- Holds a heated platform above an orbiting carrier plate and keeps the heat out of the drive.
- The gap between carrier and platform is 20 mm, and four pillars must hold it level.
- On the pillar's axis: an M4 screw from the platform into a threaded standoff, 7.1 mm across, which rises 4 mm above the carrier.
- Around it: a 14 mm hole in the heater film under the platform, and a fixed 22 mm hole in the case's deck, within which the pillar circles at a radius of 1.5 mm.
- Platform up to 80 °C, carrier near 20 °C at the start. The heater has 72 W for everything.
- The platform's 40 N sideways load is shared by four.
- Spilled water and ethanol may reach it.
- 8,000 a year.

Conduction decides the material. A sleeve of this section in aluminium would carry 167 × 69 mm² × 60 K / 20 mm = 35 W, and four would take more than the heater gives. Phenolic laminate, at about 0.3 W/m K, passes 0.06 W each and stays firm under a clamped screw at 80 °C.

The shape is a plain sleeve, turned from rod and cut to 20 mm. The 7.5 mm bore drops over the standoff with 0.2 mm a side, which locates the pillar while the platform is lowered onto it. The outside is 12 mm: 1 mm clear of the heater film all round, and about 3.4 mm clear of the deck at the closest point of the orbit.

It has no thread of its own. The M4 screw pulls platform, sleeve and carrier together, so the laminate is only squeezed.

CAD program (OpenSCAD, mm):

```openscad
// Pillar.

$fn = 96;

PLATFORM = [214, 150, 5];
PLATFORM_Z = 106;
TABLE_Z = 52;
POST_Z = 16.5;
HOUSING_T = 8.5;
CARRIER_T = 4;
CARRIER_Z = TABLE_Z + POST_Z + HOUSING_T;
PILLAR_D = 12;
PILLAR_BORE = 7.5;
PILLAR_L = PLATFORM_Z - PLATFORM[2] - CARRIER_Z - CARRIER_T;
eps = 0.01;

module pillar(outside, inside, height) {
    difference() {
        cylinder(d = outside, h = height);
        translate([0, 0, -eps])
            cylinder(d = inside, h = height + 2 * eps);
    }
}

pillar(PILLAR_D, PILLAR_BORE, PILLAR_L);
```
